- Keeps rain and dust off the upright radar antenna on a spraying drone's nose, without disturbing its view all round.
- Datum: the flat top of the radar's base, 81 mm across.
- A plain round spigot stands on it, 73.6 mm in diameter and 6 mm high.
- The antenna panel is 62 by 16 mm and reaches 94 mm above the datum. Keep clear of it in every direction it may face.
- No metal above the datum.
- Someone may push on the top with 50 N while loading the drone.
- Strong sun, hose washing and crop chemicals.
- 30,000 a year.

The radar looks all round, so the wall in front of it should be the same everywhere: a round cup with no ribs, seams or screws. I mould it in ASA, which lets radar through and keeps its colour and toughness in the sun. Wash water doesn't harm it, but the solvents in some crop chemicals can craze it, so ASA samples are to be wetted with those chemicals under load before the material is settled.

The panel's corners sweep a circle 64 mm across. The cup is 78 mm outside at its foot with a 2 mm wall, and narrows by 2 mm in radius over its 106 mm height. That taper is the draft, and it still leaves about 3 mm round the panel's top corners and 10 mm above it. The top edge is rounded to 10 mm outside and 8 inside, so the wall stays even there and water runs off.

The foot slips over the spigot with 0.1 to 0.2 mm of room for glue, which also seals it. A 50 N push at the top shears the bond with 50 x 106 / (π x 36.8² x 6) = 0.2 MPa. Radar loss through the wall is to be measured.

The part in build123d (millimetres):

```python
"""Radar dome."""

from functools import cache
from build123d import *

RADAR_D = 78
RADAR_H = 138
RADAR_BASE_H = 32
HERE = Location()
ALONG_Y = Plane.XZ.location


def outline(points):
    """A polygon; a third number rounds that corner."""
    clockwise = sum(a[0] * b[1] - a[1] * b[0] for a, b in zip(points, [*points[1:], points[0]])) < 0
    with BuildSketch() as drawn:
        Polygon(*[p[:2] for p in (points[::-1] if clockwise else points)], align=None)
        for x, y, radius in (p for p in points if len(p) == 3):
            fillet(drawn.vertices().sort_by_distance((x, y, 0))[0], radius)
    return drawn.sketch


def spun(profile, on=HERE):
    return on * revolve(ALONG_Y * outline(profile), Axis.Z, mode=Mode.PRIVATE)


def turned(profile, on=HERE, mode=Mode.ADD):
    """Revolves a profile of (radius, z) about z."""
    add(spun(profile, on), mode=mode)


@cache
def make_radar_dome():
    r, h = RADAR_D / 2, RADAR_H - RADAR_BASE_H
    with BuildPart() as part:
        turned([(r - 2, 0), (r, 0), (r - 2, h, 10), (0, h), (0, h - 2), (r - 4, h - 2, 8)])
    return part.part


result = make_radar_dome()
```
